Liquid leaves our mist nozzle through a small jet in the middle of a swirling air stream. It clogs now and then, so the operator must be able to take it out from the mouth with an ordinary socket.

Datum: the rear face of the nozzle's throat, positive toward the mouth. The jet screws into a connector with an M5 thread that starts at -5 mm and is 8 mm deep. On the way it passes a 5.4 mm hole in a plastic hub, and it seats on that hub's front face at +7 mm. The air flows in a ring 19.2 mm across round the hub.

Flow is up to 2 L/min of pesticide mix, and the connector is good for 10 bar. We need 400 a year.

It should be a screw with a hole through it, and its head is what the socket grips. I turn it from 11 mm hexagon rod in free-cutting brass, C360, so the flats come with the bar and need no milling.

The shank is 5 mm. It reaches back to -11 mm, which gives 6 mm of thread in the connector, sealed with tape. The hexagon's shoulder seats at +7 mm. About 3.5 mm of full flats remain for the socket, and then the nose tapers to 5 mm at +15 mm, so the air closes in round the outlet. Across its corners the hexagon is 12.7 mm, inside the 19.2 mm air ring.

The bore is 2 mm and narrows to a 1.5 mm orifice for the last 6 mm. At 2 L/min the liquid leaves at about 19 m/s. That takes 2 to 3 bar, well within the connector's 10.

CAD program (FreeCAD, mm):

```python
"""Jet. Screws into the tube's connector from the mouth, with sealing tape, and comes out with a socket."""

import FreeCAD as App
import Part
from FreeCAD import Vector
from math import cos, radians, sin


def section(points):
    """A half section in XZ, to be revolved about Z."""
    corners = [Vector(x, 0, z) for x, z in points]
    return Part.Face(Part.makePolygon(corners + corners[:1]))


JET_THREAD = 5
JET_FLATS, JET_BORE, JET_ORIFICE, JET_TAIL, JET_SEAT, JET_TIP = 11, 2, 1.5, -11, 7, 15
JET_BORE_END = JET_SEAT + 2
JET_SHANK = [(JET_THREAD / 2 - 0.5, JET_TAIL), (JET_THREAD / 2, JET_TAIL + 0.5), (JET_THREAD / 2, JET_SEAT), (6.5, JET_SEAT)]
JET_NOSE = [(2.5, JET_TIP), (6.5, JET_TIP - 4.5)]

radius = JET_FLATS / 2 / cos(radians(30))
corners = [Vector(radius * cos(radians(60 * k)), radius * sin(radians(60 * k)), JET_TAIL) for k in range(6)]
hexagon = Part.Face(Part.makePolygon(corners + corners[:1]))
jet = hexagon.extrude(Vector(0, 0, JET_TIP - JET_TAIL))

profile = section([*JET_SHANK, *JET_NOSE[::-1], (JET_ORIFICE / 2, JET_TIP), (JET_ORIFICE / 2, JET_BORE_END + 0.15), (JET_BORE / 2, JET_BORE_END), (JET_BORE / 2, JET_TAIL)])
jet = jet.common(profile.revolve(Vector(0, 0, 0), Vector(0, 0, 1), 360))

result = jet
Part.show(result)
```
